- Carries a soft tyre on a toy stunt car and is its visible wheel. One shape serves all four corners.
- Datum: the plane of the tyre's inner edge, outward positive.
- Axle: steel, 2.5 mm, knurled 0.1 mm proud, ending at +6 mm with a 0.3 mm chamfer. The rear one thickens from -3.45 mm inward, to 3 mm across at -3.9 mm. It must be the only thing that holds the wheel.
- At the front a bearing face stands at -4 mm; the wheel must run just clear of it.
- Tyre: relaxed bore 46.2 mm across from +2 mm outward, closing over a rounded shoulder to an opening 27.4 mm across near +17 mm; a lip 44.6 mm across between 0 and +2 mm. Its outer edge lies at +20 mm, and the hub should not stand out past it.
- Torque up to 0.105 N m on one wheel; a child's 90 N pull outward or across the tyre; falls on hard floors.
- Should look like an open spoked wheel.
- 800,000 a year.

Falls and a press fit call for a tough plastic, so the hub is black ABS, coloured in the resin. It is a drum open at the back, 47.2 mm across at its rim, which stretches the tyre by 0.5 mm on the radius. The drum starts at +2 mm, so the tyre's lip hooks behind its edge.

A 6 mm boss runs in to -3.7 mm, leaving 0.3 mm to the front bearing. A 0.3 mm lead-in takes in the rear axle's step and leaves the knurl 9.4 mm of bore at 2.47 mm diameter. The hole narrows at +6 mm, where the axle bottoms and sets the wheel's place without a gauge. The narrow hole starts at 1.3 mm across, which puts a ledge 0.3 mm wide under the axle's end. Its core pin is slender, 9.4 mm long and 1 mm across at the tip, so it should be a replaceable insert. A hole that started at 1.9 mm, just the size of the axle's chamfered end, would leave no ledge: the axle could wedge into its edge and use up the 0.3 mm at the front. Whether this fit holds 90 N must be tested.

Wall and web are 1.2 mm. Five V-shaped spokes stand on the web, with windows inside and between them that close against the mould's core, so no slides are needed. Five ribs behind the web tie the boss to it. The face ring ends at 19.4 mm, inside the tyre's edge.

CAD program (CadQuery, mm):

```python
"""Wheel hub."""

import math
import cadquery as cq

DRAFT = 1.0
SLIGHT = 0.7
KNURLED = 0.03
LEAD_IN = 0.3
TYRE_INNER_Y = 43
TYRE_LIP_H = 2
DRUM_R = 23.6
DRUM_WALL = 1.2
HUB_RING_R, HUB_SHOULDER_Z, HUB_FACE_Z, HUB_WEB_Z, SPOKES = 14, 17.4, 19.4, 16.6, 5
HUB_BOSS_D = 6
HUB_BOSS_Z = -3.7
AXLE_D = 2.5
AXLE_L = 98


def level(z):
    return cq.Workplane("XY", origin=(0, 0, z))


def turned(profile):
    """Revolves a sketch of (radius, z) about z."""
    return cq.Workplane("XZ").placeSketch(profile).revolve(360, (0, 0, 0), (0, 1, 0))


def spun(part, degrees):
    return part.rotate((0, 0, 0), (0, 0, 1), degrees)


def hub_hollow():
    """The open back of the hub."""
    r, top = DRUM_R - DRUM_WALL, HUB_SHOULDER_Z - DRUM_WALL
    profile = (
        cq.Sketch()
        .polygon([
            (0, 0),
            (r + 0.04, 0),
            (r - 0.3, top - 0.3),
            (HUB_RING_R + 1, top),
            (HUB_RING_R - 0.5, HUB_WEB_Z - DRUM_WALL),
            (0, HUB_WEB_Z - DRUM_WALL),
            (0, 0),
        ])
        .vertices(cq.selectors.NearestToPointSelector((r - 0.3, top - 0.3, 0)))
        .fillet(4.7)
        .reset()
    )
    return turned(profile)


def v_spoke():
    """A V-shaped spoke; its ends lie inside the ring."""
    height, draft = HUB_FACE_Z - 0.9 - HUB_WEB_Z, 3
    spoke = (
        level(HUB_WEB_Z)
        .polyline([(3.4, 0), (11.5, -5.9), (12.1, -4.7), (12.1, 4.7), (11.5, 5.9)])
        .close()
        .extrude(height, taper=draft)
    )
    # the notch is widest at the top, and its tip comes to 5.6 at the web
    tip = 5.6 - height * math.tan(math.radians(draft)) / math.sin(math.atan2(4.7, 6.5))
    notch = (
        level(HUB_WEB_Z + height)
        .polyline([(tip, 0), (tip + 13, -9.4), (tip + 13, 9.4)])
        .close()
        .extrude(-height - 1, taper=draft)
    )
    return spoke.cut(notch)


drum = (
    cq.Sketch()
    .polygon([
        (0, TYRE_LIP_H),
        (DRUM_R, TYRE_LIP_H),
        (DRUM_R - 0.3, HUB_SHOULDER_Z - 0.3),
        (HUB_RING_R, HUB_SHOULDER_Z),
        (HUB_RING_R - 0.04, HUB_FACE_Z),
        (HUB_RING_R - 1.4, HUB_FACE_Z),
        (HUB_RING_R - 1.7, HUB_WEB_Z),
        (0, HUB_WEB_Z),
        (0, TYRE_LIP_H),
    ])
    .vertices(cq.selectors.NearestToPointSelector((DRUM_R - 0.3, HUB_SHOULDER_Z - 0.3, 0)))
    .fillet(6)
    .reset()
    .vertices(">Y")
    .fillet(0.4)
    .reset()
)

hub = turned(drum).cut(hub_hollow())
hub = hub.union(level(HUB_BOSS_Z).circle(HUB_BOSS_D / 2).extrude(HUB_WEB_Z - 1 - HUB_BOSS_Z, taper=-SLIGHT))
hub = hub.union(level(HUB_WEB_Z).circle(4.4 / 2).extrude(1.2, taper=10))

# a V-shaped spoke, the window inside it, and the slot beside it
spoke = v_spoke()
window = (
    level(HUB_WEB_Z + 0.1)
    .placeSketch(cq.Sketch().polygon([(7.6, 0), (11.5, -2.8), (11.5, 2.8), (7.6, 0)]).vertices().fillet(0.5).reset())
    .extrude(-2.1, taper=3)
)
slot = (
    cq.Workplane("XY", origin=(10.1, 0, HUB_WEB_Z + 0.1))
    .placeSketch(cq.Sketch().rect(3, 1.4).vertices().fillet(0.5).reset())
    .extrude(-2.1, taper=3)
)
# rib behind the face
rib = (
    cq.Workplane("XY", origin=(4, 0, 0))
    .rect(4, 1)
    .workplane(offset=HUB_WEB_Z - 1)
    .center(1, 0)
    .rect(6, 1.4)
    .loft(ruled=True)
)
for k in range(SPOKES):
    turn = 360 * k / SPOKES
    hub = hub.union(spun(spoke, turn))
    hub = hub.cut(spun(window, turn))
    hub = hub.cut(spun(slot, turn + 180 / SPOKES))
    hub = hub.union(spun(rib, turn + 180 / SPOKES))

axle_end = AXLE_L / 2 - TYRE_INNER_Y
hub = hub.cut(level(HUB_BOSS_Z).circle((AXLE_D - KNURLED) / 2).extrude(axle_end - HUB_BOSS_Z))
hub = hub.faces("<Z").edges(cq.selectors.RadiusNthSelector(0)).chamfer(LEAD_IN)
# leaves a ledge on which the axle's chamfered end bottoms
hub = hub.cut(level(axle_end).circle(1.3 / 2).extrude(HUB_WEB_Z - DRUM_WALL - axle_end, taper=DRAFT))

result = hub
```
